Dust and splashes must stay out of a robot's hand grip, whose control panel has eleven loose push keys. Lengths run along the grip from the robot's flange, widths from its centre line. The panel spans 15.5 to 140 and is 76 mm wide to 84, then narrows to 66 at 106, with 3 mm corners. Feet on its back hold it 0.8 mm off the grip: Ø4.5 at 19.5 (±33) and 94 (±31), Ø3.8 at 136 (±30). Four Ø4.8 board posts stand at 82 and 118 (±14). A flat cable passes at 36. The keys sit at 94 (0, ±14), 110 and 126 (both ±7 and ±21), each in a recess in the panel's back, 12.6 mm long and 10.6 mm wide. The switches' tops lie 1.2 mm behind the panel and must still feel the keys. Quantity: 300 a year.

Two leaks need closing, the panel's long sides and the eleven key openings, and one sheet can do both. Foam on the panel's end walls closes the ends. It has the panel's full outline and stays unbroken behind the keys, so each key presses its switch through the rubber.

EPDM sheet 1 mm thick suits both jobs. At the rim the feet stop the panel at 0.8 mm, which squeezes the sheet by a fifth however hard the screws are turned. Over the switches it leaves 1.2 − 1 = 0.2 mm, so it does not hold them down.

The only openings are for things that must pass: Ø4.7 and Ø4.0 round the feet, Ø5.0 round the posts at 82, Ø4.0 round those at 118, and a 4 × 12 mm slot for the flat cable, which whatever covers it at the front must seal. The two posts at 118 need the smaller hole. Each of them stands midway between four key recesses, whose corners lie √(1.7² + 1.7²) = 2.4 mm from its centre; a Ø5.0 hole would reach 2.5 mm, so water from the keys would find a 0.1 mm gap at each corner and run down the post. A Ø4.0 hole is stretched by a fifth over the Ø4.8 post, so the rubber grips it all round. Laser cutting needs no die, and the outline can still change.

The part in CadQuery (millimetres):

```python
"""Handle gasket. Bonded to the face's back, it seals the rim and lies unbroken between the keys and their switches; the screen's glass closes the slot"""

import cadquery as cq

GASKET = 1
HANDLE_TAPER = (84, 102)
FLAT_FROM = 14.5
FLAT_TO = 141
FACE_W = 76
FACE_LOW_W = 66
END_GAP = 1
FACE_SCREWS = [(z, side * y, m) for z, y, m in ((19.5, 33, 2.5), (94, 31, 2.5), (136, 30, 2)) for side in (1, -1)]  # the last pair presses the gasket's lower end
FACE_FOOT = 1.6
KEY_BOARD_SCREWS = [(z, y) for z in (82, 118) for y in (14, -14)]
TAIL_Z = 36
TAIL_SLOT = (4, 12)
KEY_BOSS_D = 4.8
TIGHT_HOLE_Z, TIGHT_HOLE_D = 118, 4  # these two posts touch the corners of key recesses, so the rubber grips them; drawn free
CLEAR = {2: 2.2, 2.5: 2.9, 3: 3.4, 4: 4.5, 5: 5.5, 6: 6.6, 8: 9}

FACE_ENDS = (FLAT_FROM + END_GAP, FLAT_TO - END_GAP)


def face_outline():
    """In the plane of the handle's flat: -X runs down the handle."""
    side = [(FACE_ENDS[0], FACE_W), (HANDLE_TAPER[0], FACE_W), (HANDLE_TAPER[1] + 4, FACE_LOW_W), (FACE_ENDS[1], FACE_LOW_W)]
    return [(-z, w / 2) for z, w in side] + [(-z, -w / 2) for z, w in reversed(side)]


part = (
    cq.Workplane("XY")
    .polyline(face_outline())
    .close()
    .extrude(GASKET)
    .edges("|Z")
    .fillet(3)
    .pushPoints([(-TAIL_Z, 0)])
    .rect(*TAIL_SLOT)
    .cutThruAll()
)
for z, y, size in [(z, y, TIGHT_HOLE_D if z == TIGHT_HOLE_Z else KEY_BOSS_D + 0.2) for z, y in KEY_BOARD_SCREWS] + [(z, y, CLEAR[m] + FACE_FOOT + 0.2) for z, y, m in FACE_SCREWS]:
    part = part.pushPoints([(-z, y)]).circle(size / 2).cutThruAll()

result = part
```
